This member runs along the top of a gantry's left side, from the front frame back to the rear column, and carries one edge of a service deck.

Datum is the rear face of a 10 mm bulkhead plate. In front of it a box beam of 200 mm width and 300 mm height continues the same line, and ours is welded to the bulkhead. The rear column's centre lies 1,840 mm back. Its 300 x 320 mm head pad, 320 along the beam, is welded under ours and has an 80 mm hole in its middle, open into the column. The deck's frame meets the inner face and ends 2,010 mm back. The middle column's centre lies 60 mm in front of the datum, and its head pad, of the same size, is also welded under our first 100 mm. A plate will close our rear end.

The rear column can push or pull with 22 kN, 1,900 mm behind the middle column. Painted, indoors, 20 a year.

The beam in front sets the outside at 200 x 300 mm. Keeping that size lets forces run straight through the bulkhead, so a stock hollow section is the natural choice, sawn to length.

The wall is 10 mm in S355. The column's 22 kN over 1.9 m gives 42 kN m, and 42 million / 767,000 mm³ = 55 MPa. The closed section also resists twisting from the deck, which hangs on one face only.

I cut it 2,080 mm long. That covers the whole column pad, which ends at 2,000 mm, and runs 70 mm past the deck's frame.

With a plate welded on each end the tube would be sealed, and hot air would blow through the last weld. So one 12 mm hole is drilled in the underside, 1,840 mm from the front. It opens into the column through the pad's hole, out of sight and away from dust.

The part in CadQuery (millimetres):

```python
"""Rear side beam. z runs back from the bulkhead's rear face, and +y points down."""

import cadquery as cq

WEB_T = 10
COLUMN_Y = (-350, 350, 2250)
SIDE_BEAM, SIDE_BEAM_Y = (200, 300, 10), (-500, 2500)  # width, height, wall
BULKHEAD_Y = 400  # front face of the bulkhead plate


def box_tube(section, length):
    w, h, wall = section
    outside = cq.Workplane("XY").rect(w, h).extrude(length).edges("|Z").fillet(2 * wall)
    inside = cq.Workplane("XY").rect(w - 2 * wall, h - 2 * wall).extrude(length).edges("|Z").fillet(wall)
    return outside.cut(inside)


REAR_BEAM_START = BULKHEAD_Y + WEB_T


def rear_side_beam():
    _, h, wall = SIDE_BEAM
    beam = box_tube(SIDE_BEAM, SIDE_BEAM_Y[1] - WEB_T - REAR_BEAM_START)
    vent = (
        cq.Workplane("XZ", origin=(0, h / 2, COLUMN_Y[2] - REAR_BEAM_START))
        .circle(12 / 2)
        .extrude(wall)
    )
    return beam.cut(vent)


result = rear_side_beam()
```
